A wall-hung braking resistor has level ceramic tubes, wound with wire that averages about 400 °C, and each tube end needs a part that centres it on an earthed M6 rod and insulates the two; 18,000 are needed a year. The tube is 60 mm outside with a 53 mm bore, both within 1%, and an outside groove that runs out through the end face has its root at 58.5 mm diameter; a live band begins 4 mm inside that face, earthed sheet lies 12.8 mm outside it, and 1,000 V insulation asks for 8 mm clearance and 14 mm creepage to earth. A 12 mm washer must seat 6 mm inside the tube's end face, square to the rod, and press toward the tube with about 60 N through either a 9.4 mm spring or an M6 lock nut, 10 mm across flats, that is adjusted in place.

Heat, 1,000 V and a steady push of only 60 N together point to a ceramic. I chose steatite, dry-pressed and fired; 18,000 a year justifies a die.

The shape is a flanged cup. Its floor puts the washer 6 mm inside the tube, and the 43.5 mm hollow leaves room for a socket on the lock nut. Floor, wall and flange are all 4 mm thick, so the section fires evenly. Nothing is undercut along the pressing axis, and 0.5 mm radii keep the corners from chipping.

The spigot is 51.5 mm across, 1.5 mm under the bore. Firing scatter of 1% in both parts can take about 1.05 mm of that, so the cap still enters. The 58 mm flange bears inside the groove's root, on an unbroken ring of tube. The rod hole is 6.6 mm.

From washer to flange rim, the surface path is about 16 + 10 + 7 + 4 = 37 mm, well over the 14 mm asked.

The part in OpenSCAD (millimetres):

```openscad
// Centring cap. A flanged cup; a spring or a lock nut seats in its hollow, on the washer.

$fn = 96;

CAP_D = 58;
CAP_T = 4;
CAP_BORE = 6.6;
SPIGOT_D = 51.5;
CAP_SINK = 6;
FILLET = 0.5;

hollow = SPIGOT_D / 2 - CAP_T;
floor = -CAP_SINK - CAP_T;

// Rounds the outer corners, then the inner ones
module fillet(r) {
    offset(r = -r) offset(delta = r)
        offset(r = r) offset(delta = -r)
            children();
}

module section() {
    fillet(FILLET)
        polygon([
            [CAP_BORE / 2, floor], [SPIGOT_D / 2, floor], [SPIGOT_D / 2, 0], [CAP_D / 2, 0], [CAP_D / 2, CAP_T],
            [hollow, CAP_T], [hollow, -CAP_SINK], [CAP_BORE / 2, -CAP_SINK]
        ]);
}

module cap() {
    rotate_extrude($fn = 192) section();
}

cap();
```
